A hollow hub joins a servo motor's shaft to the code disc of its encoder. Any wobble shows in the position signal. Positions are from the hub's front end, which meets a shoulder on the shaft.

- Shaft stub: 7.98 mm across, 8 mm long, with an M4 thread in its end. An M4 × 16 cap screw from behind draws the hub on.
- Bearings, 12 mm bore and 5 wide: at 4 to 9 and 11 to 16 mm. The front inner ring must slide, pushed rearward with 20 N by a wave washer squeezed to 0.9 mm. The rear one must be fixed.
- Glass disc: 10.2 mm bore, 1 mm thick, front face at 19 mm. It is centred under a microscope before its glue sets.
- Ring magnet: 10.04 mm bore, 1 mm thick, behind the disc.
- A circuit board starts at 21.5 mm; nothing may touch it.
- 3000 rpm; 20,000 a year.

Wobble comes from faces and bores cut in different set-ups. Both journals, the shaft bore and the disc's seat are therefore turned in one chucking, from 303 stainless, which cuts freely and doesn't rust.

The front journal is 11.98 mm, so its ring slides under the preload. The rear one is 12.01 mm, a light press, and its ring stops against a 14 mm collar. The washer needs something to push from, so a groove 11.5 mm across, just ahead of it, takes a 12 mm circlip.

Behind the collar a 20 mm flange gives the disc a flat seat. The 10 mm spigot leaves the disc 0.2 mm of play, which is the room for centring it, and it locates the magnet closely.

The 8 mm bore is 9 mm deep, 1 mm more than the stub, so the hub seats on the shaft's shoulder. The screw's head sinks into a 7.5 mm recess and ends level with the hub, 0.5 mm short of the board.

CAD program (CadQuery, mm):

```python
"""Encoder hub. z runs rearward, and z = 0 lies 3 mm behind the hub's front end: add 3 to get the brief's positions."""

import cadquery as cq

LEAD_IN = 0.5
CLEARANCE = {2: 2.2, 2.5: 2.9, 3: 3.4, 4: 4.5, 6: 6.4}
HUB_BEARING = (12, 21, 5)  # 6801
SEAT_OVERSIZE = 0.01
HUB_CLIP = dict(groove=11.5, t=1, lug=3.3, back=1.8, hole=1.7, wide=3.4, gap=3.3)  # DIN 471 12 x 1
CLIP_PLAY = 0.1
TAIL_END = 129
STUB_D = 8
STUB_L = 8
CENTRE_SCREW = 4
ENCODER_Z = 132
ENCODER_LIP_T = 1
SPACER_T = 2
ENCODER_FLOOR = ENCODER_LIP_T + 2 * HUB_BEARING[2] + SPACER_T
HUB_WAVE = dict(outside=15.6, bore=12.8, t=0.2, height=0.9)  # 1.9 high when free: it preloads the pair with 20 N
HUB_SLIP = 0.02  # the front inner ring slides on its journal
HUB_COLLAR_D, HUB_COLLAR_T, HUB_FLANGE_D, HUB_SPIGOT_D, HUB_RECESS_D = 14, 1, 20, 10, 7.5
DISC_T = 1
DISC_Z = 16
TURN_MAGNET_T = 1


def half_section(corners):
    """A closed outline through corners (r, z), to be revolved about z."""
    return cq.Workplane("XZ").polyline(corners).close()


HUB_START, HUB_END = TAIL_END - ENCODER_Z, DISC_Z + DISC_T + TURN_MAGNET_T
HUB_SEAT_END, HUB_SCREW_SEAT = HUB_START + STUB_L + 1, ENCODER_FLOOR + HUB_COLLAR_T
HUB_CLIP_Z = ENCODER_LIP_T - HUB_WAVE["height"] - HUB_CLIP["t"]
HUB_GROOVE = (HUB_CLIP["groove"], HUB_CLIP_Z, HUB_CLIP_Z + HUB_CLIP["t"] + CLIP_PLAY)
SPACER_Z = ENCODER_LIP_T + HUB_BEARING[2]


def hub_corners():
    """The hub's outside (r, z): from its front end to the flange, and from there to its rear end."""
    slip, tight, spigot, c = (HUB_BEARING[0] - HUB_SLIP) / 2, (HUB_BEARING[0] + SEAT_OVERSIZE) / 2, HUB_SPIGOT_D / 2, 0.3
    return ([(slip - c, HUB_START), (slip, HUB_START + c), (slip, SPACER_Z + c), (tight, SPACER_Z + SPACER_T - c), (tight, ENCODER_FLOOR),
             (HUB_COLLAR_D / 2, ENCODER_FLOOR), (HUB_COLLAR_D / 2, HUB_SCREW_SEAT), (HUB_FLANGE_D / 2, HUB_SCREW_SEAT)],
            [(HUB_FLANGE_D / 2, DISC_Z), (spigot, DISC_Z), (spigot, HUB_END - c), (spigot - c, HUB_END)])


front, rear = hub_corners()
floor, start, end = HUB_GROOVE
through = CLEARANCE[CENTRE_SCREW] / 2

hub = half_section([
    *front, *rear, (HUB_RECESS_D / 2, HUB_END), (HUB_RECESS_D / 2, HUB_SCREW_SEAT), (through, HUB_SCREW_SEAT), (through, HUB_SEAT_END),
    (STUB_D / 2, HUB_SEAT_END), (STUB_D / 2, HUB_START + LEAD_IN), (STUB_D / 2 + LEAD_IN, HUB_START),
]).revolve(360, (0, 0, 0), (0, 1, 0))
groove = half_section([
    (floor / 2, start), (HUB_COLLAR_D / 2, start), (HUB_COLLAR_D / 2, end), (floor / 2, end),
]).revolve(360, (0, 0, 0), (0, 1, 0))

result = hub.cut(groove)
```
